At a quadcopter's tail, three antennas need a firm seat. Zero is midway between two 3.5 mm standoffs at x ±15, on the guards' top face; y points aft, the top plate lies at z 8 and the ground at -21.5. The guards are 2 thick, with eyes of radius 3 round the standoffs; on the +x side the guard's edge runs straight from (12.2, 1.2) to (19.1, 17). A 3.7 mm stem starts at (-8.4, 1, 1.6), heading 125 degrees from +x and rising 60. Two 2.9 mm rods start at (4.7, 1, 1.3), heading 70.5 and rising 68, and at (9.6, 3.8, -13.9), heading 83.5 and falling 1.5. Each wears a silicone bush 5 mm long, with a wall of 1 mm; before it is stretched on, it measures 5.5 mm outside for the stem and 4.5 for the rods. Their leads end in plugs 2.33 mm across the corners. Nuts below at (±12.75, -6.25) need a socket wrench from above, 7.2 mm across. The heaviest antenna weighs 3 g and sees 10 g jolts; 300 holders a year.

Three skewed sockets in one small body call for printing; I use PETG. A bar 8 high fills the space between guards and top plate, so it can't ride up. Its ends are pressed onto the standoffs in bores reamed to 3.47, which is 0.03 under size, with a countersink to start them.

The low rod lies far below the bar, so a 7 x 7.2 leg reaches down to z -18, still 3.5 above the ground. It is printed upside down, with the leg upright; the layers then lie across the leg, which is its weak direction. Rounded to 0.8 like the other three, the leg's front corner on the +x side would have a gap of only 0.003 to the guard's edge, and a print that runs 0.1 or 0.2 over would foul it. That one corner is therefore rounded to 2, which leaves 0.3.

Sockets of 5.2 and 4.4 squeeze the bushes' walls by about a fifth, which holds the antennas without glue. Each socket ends in a funnel that stops bush and antenna, with a 2.4 square hole that passes the plug. Two hollows of radius 3.6 in the front edge are there to let the wrench down to the nuts, but they leave one 7.2 across no play. Wider hollows won't do, as the guards' eyes leave it only 0.04. So I have the wrench's end turned down to 6.6 over 15 mm, which gives 0.3 all round, enough for a print that runs 0.2 over, and keeps a wall of 1 at the corners of the 4 mm nuts.

CAD program (CadQuery, mm):

```python
"""Antenna holder. A bar on the rear standoffs, between guards and top plate, with two slanted sockets and a leg for the low rod. Each antenna stops on its socket's floor.
The origin lies on the ground, further forward: the brief's zero is at (0, 36, 21.5) here, with the axes the same way"""

import math
import cadquery as cq

SIDES = (1, -1)
CAP_HEAD_H = 2
PLATE_T, SHEET_T = 2.5, 2
POST_D, POST_L, STANDOFF_L = 3.5, 15, 25
PLATE_Z = CAP_HEAD_H
DECK = PLATE_Z + PLATE_T
GUARD_Z = DECK + POST_L
GUARD_TOP = GUARD_Z + SHEET_T
TOP_Z = DECK + STANDOFF_L
REAR_STANDOFF = (15, 36)
STACK_PITCH = 25.5
VIDEO_Y = 17
GUARD_EYE_R = 3
REAMED_GRIP = 0.03
PRINTED_LEAD_IN = 0.5
SLEEVE_BORE = POST_D - REAMED_GRIP
VIDEO_AERIAL = ((-8.4, 37, 23.1), 125, 60, 62)
STEEP_AERIAL = ((4.7, 37, 22.8), 70.5, 68, 74)
LOW_AERIAL = ((9.6, 39.8, 7.6), 83.5, -1.5, 80)
AERIAL_LEG, AERIAL_LEG_SIZE, AERIAL_LEG_L, AERIAL_BAR_R = (9.9, 42.5), (7, 7.2), 18, 5
AERIAL_LEG_R, AERIAL_LEG_GUARD_R = 0.8, 2  # the larger one rounds the corner beside the guard's edge, and leaves 0.3 there
BUSH_L = 5
STEM_SOCKET, ROD_SOCKET = 5.2, 4.4  # they squeeze its wall by a fifth; a TPU holder would grip without it
NUT_SOCKET_R = 3.6  # the bar leaves room for a socket, turned down to 6.6, on the video unit's rear nuts
FUNNEL, AERIAL_LEAD_HOLE = 1, 2.4  # each socket's floor stops bush and antenna, and its square hole passes the lead's plug


def both(*points):
    """Each point of the left half, and its twin on the right."""
    return [(side * x, y) for x, y in points for side in SIDES]


def stack(y):
    """The four screws of a board whose middle lies at y."""
    return both((STACK_PITCH / 2, y - STACK_PITCH / 2), (STACK_PITCH / 2, y + STACK_PITCH / 2))


def polar(r, angle):
    return r * math.cos(math.radians(angle)), r * math.sin(math.radians(angle))


def belt(circles):
    """The outline of a belt laid anticlockwise round circles (x, y, r); a negative r bends it inward."""
    runs = []
    for (x0, y0, r0), (x1, y1, r1) in zip(circles, circles[1:] + circles[:1]):
        way = math.atan2(y1 - y0, x1 - x0) - math.asin((r1 - r0) / math.hypot(x1 - x0, y1 - y0))
        out_x, out_y = math.sin(way), -math.cos(way)
        runs.append(((x0 + out_x * r0, y0 + out_y * r0), (x1 + out_x * r1, y1 + out_y * r1)))
    wire = cq.Workplane("XY").moveTo(*runs[0][0])
    for (_, b), (c, _) in zip(runs, runs[1:] + runs[:1]):
        wire = wire.lineTo(*b).tangentArcPoint(c, relative=False)
    return wire.close()


def aimed(aerial):
    """The location of an antenna's root, with z along the antenna."""
    root, heading, elevation, _ = aerial
    flat, rise = polar(1, elevation)
    dx, dy = polar(flat, heading)
    across = (0, rise, -dy) if elevation > 45 else (dy, -dx, 0)
    return cq.Location(cq.Plane(root, across, (dx, dy, rise)))


x, y = REAR_STANDOFF
nuts = [(*at, -NUT_SOCKET_R) for at in stack(VIDEO_Y)[:1:-1]]
outline = belt([(x, y, GUARD_EYE_R), (*AERIAL_LEG, AERIAL_BAR_R), (-10.5, 40.2, AERIAL_BAR_R), (-x, y, GUARD_EYE_R), *nuts])
bar = outline.extrude(TOP_Z - GUARD_TOP).translate((0, 0, GUARD_TOP))

leg = (
    cq.Workplane("XY")
    .rect(*AERIAL_LEG_SIZE)
    .extrude(TOP_Z - GUARD_TOP + AERIAL_LEG_L)
    # the foremost corner is the one beside the guard
    .edges("|Z and <X and <Y")
    .fillet(AERIAL_LEG_GUARD_R)
    .edges("|Z")
    .edges(">X or >Y")
    .fillet(AERIAL_LEG_R)
    .rotate((0, 0, 0), (0, 0, 1), LOW_AERIAL[1])
    .translate((*AERIAL_LEG, GUARD_TOP - AERIAL_LEG_L))
)
holder = bar.union(leg)

for aerial, d in ((VIDEO_AERIAL, STEM_SOCKET), (STEEP_AERIAL, ROD_SOCKET), (LOW_AERIAL, ROD_SOCKET)):
    floor = aimed(aerial) * cq.Location((0, 0, FUNNEL))
    socket = (
        cq.Workplane("XZ")
        .polyline([(0, -d / 2), (d / 2, 0), (d / 2, 2 * BUSH_L), (0, 2 * BUSH_L)])
        .close()
        .revolve(360, (0, 0), (0, 1))
    )
    lead_hole = cq.Workplane("XY").rect(AERIAL_LEAD_HOLE, AERIAL_LEAD_HOLE).extrude(-BUSH_L)
    for tool in (socket, lead_hole):
        holder = holder.cut(cq.Workplane(obj=tool.val().moved(floor)))

# the sockets' slanted mouths
holder = holder.edges().filter(lambda e: e.geomType() == "ELLIPSE").chamfer(PRINTED_LEAD_IN)

underside = cq.Workplane(cq.Plane((0, 0, GUARD_TOP), (-1, 0, 0), (0, 0, -1)))
holder = (
    holder.copyWorkplane(underside)
    .pushPoints(both(REAR_STANDOFF))
    .cskHole(SLEEVE_BORE, SLEEVE_BORE + 2 * PRINTED_LEAD_IN, 90)
)

result = holder
```
